- This part closes the front of an underwater thruster, streamlines it, and lets one cable in on the axis.
- Distances run forward from its rim, which meets a flange 60 mm across.
- Behind it: a neck, 54.45 mm across up to 9 mm, with two O-rings of 2 mm cord in grooves 51.3 mm across, between 1 and 7.7 mm, and an M52 x 1 outside thread from 10.6 to 15 mm.
- Inside: a cable plug, 15.6 x 8.1 mm, reaches to 23 mm. Stiff cores must bend between it and the cable.
- At the front: a cable gland, M16 x 1.5 with 7 mm of thread, a hexagon 22 mm over its corners, and an O-ring of 16 mm bore and 1.5 mm cord.
- The gland's face may lie up to 50 mm from the rim.
- It must come off for service.
- Sea water at 0.8 MPa outside. Yearly need: 500.

A screwed dome needs no screws of its own and comes off for service, so I use the neck's thread. The sealing bore between it and the rim is 54.5 mm, which squeezes the cord by 20 %. The rim opens to 55.5 mm with a 15 degree ramp that lets the rings in.

Outside, the shape is an ogive of 55 mm radius, 41 mm long. It ends in a flat 23.3 mm across, just enough for the gland's hexagon. The floor is 8 mm thick: 6.8 mm of thread and a seat 1.2 mm deep, which squeezes the gland's 1.5 mm cord by 20 %. Between the plug and that floor about 10 mm is left for the cores.

The wall is thinnest at the thread's run-out, about 1.3 mm. At 0.8 MPa it sees 0.8 x 27/1.3 = 17 MPa, little for 6061-T6.

It is turned from bar. Room, thread and rim are cut in one chucking, the nose and gland seat in the next. Then it is hard anodised.

The model, in FreeCAD:

```python
"""Nose dome."""

import math
import FreeCAD as App
import Part
from FreeCAD import Vector

POD_D = 60
SEAL_RAMP = math.tan(math.radians(15))  # slope of a lead-in that a seal passes
MOUTH_D = 55.5
BORE_D = 54.5
THREAD_RUN_OUT = 1.6
DOME_THREAD_D = 52
DOME_L, DOME_R = 41, 55  # an ogive
DOME_LAND_L, DOME_THREAD_END = 9.3, 15
DOME_ROOM_D, DOME_FLOOR_D, DOME_ROOM_R, DOME_FLOOR_T = 48, 24, 45, 8
GLAND_D = 16
GLAND_RING_SEAT_D = 19.6
GLAND_RING_SEAT_L = 1.2


def arc(a, b, radius):
    """An arc from a up to b that bulges away from the axis."""
    chord = b - a
    sagitta = radius - math.sqrt(radius**2 - (chord.Length / 2)**2)
    outward = Vector(chord.z, 0, -chord.x).normalize()
    return Part.Arc(a, (a + b) * 0.5 + outward * sagitta, b)


def section(outside, inside):
    """The half section of a round piece from its outer and inner profile, both listed with z rising."""
    at = lambda p: Vector(p[0] / 2, 0, p[1])
    sides = []
    for profile in (outside, inside):
        edges = []
        for a, b in zip(profile, profile[1:]):
            curve = arc(at(a), at(b), b[2]) if len(b) > 2 else Part.LineSegment(at(a), at(b))
            edges.append(curve.toShape())
        sides.append(edges)
    outer, inner = sides
    bottom, top = [Part.LineSegment(at(outside[end]), at(inside[end])).toShape() for end in (0, -1)]
    return Part.Face(Part.Wire(outer + [top] + inner[::-1] + [bottom]))


MOUTH_RAMP_L = (MOUTH_D - BORE_D) / 2 / SEAL_RAMP
TIP_D = POD_D - 2 * (DOME_R - math.sqrt(DOME_R**2 - DOME_L**2))
DOME_OUTSIDE = [(POD_D, 0), (TIP_D, DOME_L, DOME_R)]
DOME_FLOOR_Z = DOME_L - DOME_FLOOR_T
DOME_RELIEF_D = DOME_THREAD_D + 0.2
DOME_ROOM = [(MOUTH_D, 0), (BORE_D, MOUTH_RAMP_L), (BORE_D, DOME_LAND_L), (DOME_THREAD_D, DOME_LAND_L + (BORE_D - DOME_THREAD_D) / 2),
             (DOME_THREAD_D, DOME_THREAD_END), (DOME_RELIEF_D, DOME_THREAD_END), (DOME_RELIEF_D, DOME_THREAD_END + THREAD_RUN_OUT),
             (DOME_ROOM_D, DOME_THREAD_END + THREAD_RUN_OUT), (DOME_FLOOR_D, DOME_FLOOR_Z, DOME_ROOM_R)]
GLAND_SEAT = [(GLAND_D, DOME_FLOOR_Z), (GLAND_D, DOME_L - GLAND_RING_SEAT_L), (GLAND_RING_SEAT_D, DOME_L - GLAND_RING_SEAT_L), (GLAND_RING_SEAT_D, DOME_L)]

dome = section(DOME_OUTSIDE, DOME_ROOM + GLAND_SEAT).revolve(Vector(0, 0, 0), Vector(0, 0, 1), 360)

result = dome
Part.show(result)
```
